Three spring receptacles connect the plug-in pickup of a roughness tester, and this part holds them insulated and in position inside a metal sleeve. Taking its mating face and axis as datum, the sleeve has an 8 mm bore that narrows to 7 mm at a shoulder 5 mm behind the face, and a keyway in its underside, 2 mm wide and straight for the first 2 mm; the sleeve's outside is 9.5 mm across. The receptacles are 1.8 mm thick and 7 mm long behind a flange 2.3 mm across, stand on a 3.4 mm circle with one of them straight below the axis, and each grips its pin with 1.2 N; wires are soldered to their rear ends once they are in place, the pickup's opening lets in oil mist, and 1,500 pieces a year are required.

Soldering decides the material: the receptacles are already seated when the iron touches them, and ABS would soften and let them shift. Glass-filled PBT stands the heat much better and is not harmed by oil. Moulding forms the disc, its lug and the three holes in one shot.

The disc is 5 mm long, so it rests on the sleeve's shoulder when the pins are pushed in, and 2 mm of each receptacle stands out behind for its wire. It is 7.95 mm across at the face and tapers by 0.5° a side, which frees it from the mould and leaves a thin gap for adhesive in the bore.

A lug 1.9 mm wide and 2 mm long fits the keyway and sets the angle of the contacts. It reaches 4.6 mm from the axis, just inside the sleeve's outer surface. The 1.85 mm holes are 2.94 mm apart between centres, leaving 1.1 mm of plastic between them. The holes are 0.05 mm wider than the receptacles, so each receptacle is bonded in before its wire is soldered: its flange stops it only when the pin is pushed in, and the adhesive must hold it against the 1.2 N when the pin is pulled out.

The part in build123d (millimetres):

```python
"""Socket."""

from build123d import *

DRAFT = 1
BOND = 0.05
TRUNK_BORE = 8
LUG = (2, 1.9, 4.6)
PINS = [(at.position.X, at.position.Y) for at in PolarLocations(1.7, 3, 30)]
CONTACT_D = 1.8
SOCKET_L = 5
DOWN = (Align.CENTER, Align.CENTER, Align.MAX)


def facing(way, at):
    """The plane of a face that looks along a way, such as "-X"."""
    axis = Vector([way[1] == name for name in "XYZ"])
    return Plane(axis * at, z_dir=axis if way[0] == "+" else -axis)


def holes(way, points, d, depth):
    """Sinks holes into the face that looks along a way."""
    with Locations([Pos(point) * facing(way, 0).location for point in points]):
        Cylinder(d / 2, depth, align=DOWN, mode=Mode.SUBTRACT)


d = TRUNK_BORE
length = SOCKET_L
hole = CONTACT_D

with BuildPart() as disc:
    with BuildSketch(Plane.YZ):
        Circle((d - BOND) / 2)
    extrude(amount=length, taper=DRAFT / 2)
    Box(*LUG, align=(Align.MIN, Align.CENTER, Align.MAX))
    holes("-X", [(0, y, z) for y, z in PINS], hole + BOND, length)

result = disc.part
```
